The jack that raises a robot's arm stands on a turret plate of 15 mm aluminium 5052, held between a pair of these parts. Its pin, 16 mm in diameter, lies 68 mm above the plate, and its eye is 28 mm wide; the pin is 54.6 mm long between head and clip. A keeper on the pin's head takes an M5 screw 30 mm below the pin's axis. The jack pushes back on the pair with up to 12 kN at its peak, and swings from 4 degrees below level, pointing forward, to upright. Its housing, 54 mm high with the jack level, reaches 27 mm to one side of the rod and 81 mm to the other, where the motor lies, and begins 26 mm from the pin's axis. The turret works outdoors; 80 parts are needed a year.

With the jack near level, each lug takes 6 kN at 68 mm above the plate: 408 N m at its foot. That sets the foot's length. At 12 mm thick and 52 mm long it bends with 75 MPa. Annealed 5052, as found beside a weld, yields at about 90, so there is little in hand and the weld must go right through.

The foot reaches 30 mm behind the pin, the way the jack pushes, and 22 mm ahead. The top is rounded and ends 19 mm above the pin, so the housing swings past it. Two 12 mm plates leave 30 mm between them for the 28 mm eye. They measure 54 mm over both, which leaves the pin 0.6 mm of play before its clip.

The outline is laser-cut from the plate's own alloy. The 16 mm holes are reamed in line after welding, because heat would spoil their alignment. Both lugs have the M5 hole, though only one keeper uses it, so one part serves both sides.

CAD program (build123d, mm):

```python
"""Jack lug, in side view: x runs forward from the turret's axis and y up from the ground, so the plate's top is at y = 497."""

from build123d import *

UP = (0, 0, 1)
PIN_D = 16
TURRET_Z = 497
JACK_FOOT = (95, 565)
LOAD_PIN_KEEPER = 30
CRANK_T = 12


def outline(corners, plane=Plane.XY):
    """A sketch from corners (x, y) or (x, y, radius)."""
    with BuildSketch(plane) as sketch:
        Polygon(*[c[:2] for c in corners], align=None)
        for x, y, *radius in corners:
            if any(radius):
                fillet(sketch.vertices().sort_by_distance((x, y, 0))[0], radius[0])
    return sketch.sketch


def pad(corners, height, plane=Plane.XY, mode=Mode.ADD):
    extrude(outline(corners, plane), height, dir=plane.z_dir, mode=mode)


def bore(points, out, d, depth):
    """Holes into the face that looks toward out."""
    with Locations(*[Plane(p, z_dir=out) for p in points]):
        Cylinder(d / 2, depth, align=(Align.CENTER, Align.CENTER, Align.MAX), mode=Mode.SUBTRACT)


with BuildPart() as lug:
    x, z = JACK_FOOT
    pad([(x - 30, TURRET_Z), (x + 22, TURRET_Z), (x + 19, z + 19, 18), (x - 19, z + 19, 18)], CRANK_T)
    bore([(x, z, CRANK_T)], UP, PIN_D, CRANK_T)
    bore([(x, z - LOAD_PIN_KEEPER, CRANK_T)], UP, 5, CRANK_T)

result = lug.part
```
